When the mower rolls too far against the robot, its cross beam lands on a steel stop plate, and that plate needs stiffening. Take x backward from the hitch's upright axis and heights from the plate's top.

The plate is 9.53 mm thick and only 64 mm wide between x 55 and 128. At its front it is joined to an upright barrel, 44.45 mm in diameter, centred on the axis. The beam lands 230 mm back and 92 mm to one side with up to 2.6 kN, downward.

Above the plate's centre line these parts move or pass: a shaft 64 mm up as far as x 117, a sleeve 59 mm up as far as x 204, then the beam, which comes down to 28 mm up, as far as x 255. Mud, stones, shocks. 20 a year.

Alone, the plate fails. At x 55 the load gives 2.6 kN × 175 mm = 455 N m, and a section of 64 × 9.53 mm would see about 470 MPa. An upright rib along the middle cures that with little metal. It is laser cut from 6.35 mm S355 and welded to plate and barrel.

The moment grows toward the barrel, and so does the rib: from 10 mm high at x 255 to 52 mm at the barrel. With it the bending stress is about 90 MPa at x 55 and the same at x 128, so the taper wastes nothing.

The beam lands to one side, so it also twists the plate, with 2.6 kN × 92 mm = 239 N m. The rib does little against that: the plate sees about 115 MPa of shear, which with its own 30 MPa of bending makes an equivalent stress of about 200 MPa. The plate is S355 too and yields at 355 MPa, so it holds.

The taper also keeps clear of what moves above. Under the beam's front edge, at x 204, the rib is 19 mm high, below the beam's 28. At the barrel its 52 mm pass under the shaft at 64.

The lower front corner is cut off by 6 mm, which clears the weld between plate and barrel.

The part in build123d (millimetres):

```python
"""Stop rib."""

from functools import cache
from build123d import *

PLATE = 6.35
WHEELBASE = 970
HITCH_Y = -295
HITCH_V = WHEELBASE + HITCH_Y  # the yaw axis, from the mower's axle
BARREL_D = 44.45
STOP_RIB = (52, 10)
BEAM = (50.8, 101.6)
BEAM_V = 420
BUFFER_V = BEAM_V + BEAM[0] / 2 - HITCH_V


@cache
def make_stop_rib():
    """Stands on the stop plate; x counts back from the yaw axis."""
    root, tip = BARREL_D / 2, BEAM[0] / 2 - BUFFER_V
    with BuildPart() as rib:
        with BuildSketch():
            Polygon((root + 6, 0), (tip, 0), (tip, STOP_RIB[1]), (root, STOP_RIB[0]), (root, 6), align=None)
        extrude(amount=PLATE / 2, both=True)
    return rib.part


result = make_stop_rib()
```
